Holds a motor's stator on a fixed axle and lets the wires through. Stations run from the outer face of a circlip on the axle, plus toward the cable.

- Axle: 15 mm up to +35. One 5 mm key, from +1 to +13, stands 2 mm proud.
- Laminations: 47 mm bore, from -12.4 to +12.6, with a 0.5 mm sheet at each end. An inward tongue, 3 mm wide and 1.2 high, lies on the key's side. Coils and their links begin at radius 25.4 mm.
- The rotor's hub, 33 mm across, turns inside the stator up to -1; its web lies at -17.6.
- A wheel bearing's shim, 15 to 21 mm across, rests against the hub at +13.95.
- A plastic guard, 1 mm thick with a 19.4 mm bore, is bonded on the hub at +12.6, under the shim. It keeps the wires off the turning cover.
- Wires leave the axle at +8.8, opposite the key, in a 6 mm sleeve, and go out to the coils on the plus side.
- Magnets grip the stator from 25 mm before its home position.
- 4.6 N m, coils near 110 C. 1,000 a year.

The hub also takes heat from the coils to the axle, so it is aluminium, 6061-T6. Bore and lamination seat are turned in one chucking, to keep the air gap even.

It is a deep cup. A recess 37 mm across gives the rotor's hub 2 mm of air, and the solid end stands on the circlip. The seat is 46.96 mm across, with a 49.6 mm flange at the front as a stop for the stack.

The 15.02 mm bore is 14 mm long. When the magnets begin to pull, 10 mm of it is already on the axle, so the stator cannot be snatched sideways.

The keyway is broached, and a groove of 3.175 mm takes the tongues. Opposite, an 8 mm channel meets the wires and opens into a 20 mm round pocket, where they fan out. Both are milled from the cable end, down to +5. A 19 mm nose carries the shim.

CAD program (build123d, mm):

```python
"""Stator hub. It stands on the circlip, and its nose carries the shim of the far main bearing.

z runs from the wheel's middle toward the cable; the circlip's outer face, the brief's station 0, lies at z = 15.4."""

import math
from build123d import *

MAIN_Z = 30.5  # inner face of each main bearing
END_PLAY = 0.15  # of the wheel: the shim under the far bearing is chosen at assembly, in steps of 0.1, to leave 0.1 to 0.2
SHIM_T = 1
JOURNAL = 15  # h6: the main bearings' inner rings stand still, and slide on
KEY_W = 5
KEY_HUB_DEPTH = 2.3
CLIP_T = 1
STATOR_BORE = 47
STACK_Z = 3
LAMINATION_T, LAMINATIONS = 0.5, 50
TONGUE_H = 1.2
INSULATOR_T = 0.5
HUB_BORE, HUB_PLAY = 15.02, 0.04  # the journal pilots the stator for 10 mm before the stack meets the magnets
HUB_FLANGE_R, HUB_FLANGE_T, HUB_RECESS_R, HUB_NOSE_D = 24.8, 2, 18.5, 19
ROTOR_W = 7
ROTOR_Z = -1.6
ROTOR_SHIMS = 2  # between the inner rings of the rotor's two bearings, which sit before the circlip
STACK = LAMINATIONS * LAMINATION_T
STACK_END = STACK_Z + STACK
ROTOR_STEP = ROTOR_W + ROTOR_SHIMS * SHIM_T
CLIP_Z = ROTOR_Z + ROTOR_STEP + ROTOR_W
HUB_Z = CLIP_Z + CLIP_T
HUB_BACK = MAIN_Z - END_PLAY - SHIM_T
CHANNEL_W, CHANNEL_FLOOR, POCKET_D, POCKET_R = 8, 20.4, 20, 21  # the wires run through the hub here, bedded in silicone


def chamfered(corners):
    """The points of a turned outline. A corner is (r, z), or (r, z, chamfer)."""
    points = []
    for before, corner, after in zip(corners[-1:] + corners[:-1], corners, corners[1:] + corners[:1]):
        if len(corner) == 2:
            points.append(corner)
            continue
        for other in (before, after):
            share = corner[2] / math.dist(corner[:2], other[:2])
            points.append((corner[0] + share * (other[0] - corner[0]), corner[1] + share * (other[1] - corner[1])))
    return points


def half_section(corners, blends=None):
    """blends: the radius that rounds each of these corners."""
    with BuildSketch(Plane.XZ) as sketch:
        with BuildLine():
            Polyline(*chamfered(corners), close=True)
        make_face()
        for corner, radius in (blends or {}).items():
            fillet(sketch.vertices().sort_by_distance(corner)[0], radius)
    return sketch.sketch


OUTWARD = (Align.MIN, Align.CENTER)
HUB_R = (STATOR_BORE - HUB_PLAY) / 2
HUB_SHOULDER = STACK_Z - INSULATOR_T
HUB_FRONT = HUB_SHOULDER - HUB_FLANGE_T
HUB = [(HUB_BORE / 2, HUB_Z, 0.3), (HUB_RECESS_R, HUB_Z), (HUB_RECESS_R, HUB_FRONT, 0.4), (HUB_FLANGE_R, HUB_FRONT, 0.3), (HUB_FLANGE_R, HUB_SHOULDER),
       (HUB_R, HUB_SHOULDER), (HUB_R, STACK_END, 0.4), (HUB_NOSE_D / 2, STACK_END), (HUB_NOSE_D / 2, HUB_BACK, 0.2), (HUB_BORE / 2, HUB_BACK, 0.3)]
TONGUE_GROOVE_W, TONGUE_GROOVE_R = 3.175, STATOR_BORE / 2 - TONGUE_H - 0.2

with BuildPart() as hub:
    revolve(half_section(HUB), Axis.Z)
    with Locations((0, 0, HUB_Z)):
        Box(JOURNAL / 2 + KEY_HUB_DEPTH, KEY_W, HUB_BACK - HUB_Z, align=(Align.MAX, Align.CENTER, Align.MIN), mode=Mode.SUBTRACT)
    with Locations((-TONGUE_GROOVE_R, 0, HUB_FRONT)):
        Box(KEY_W, TONGUE_GROOVE_W, STACK_END - HUB_FRONT, align=(Align.MAX, Align.CENTER, Align.MIN), mode=Mode.SUBTRACT)
    with BuildSketch(Plane.XY.offset(CHANNEL_FLOOR)):  # the way of the wires
        Rectangle(POCKET_R, CHANNEL_W, align=OUTWARD)
        with Locations((POCKET_R, 0)):
            Circle(POCKET_D / 2)
    extrude(amount=HUB_BACK - CHANNEL_FLOOR, mode=Mode.SUBTRACT)

result = hub.part
```
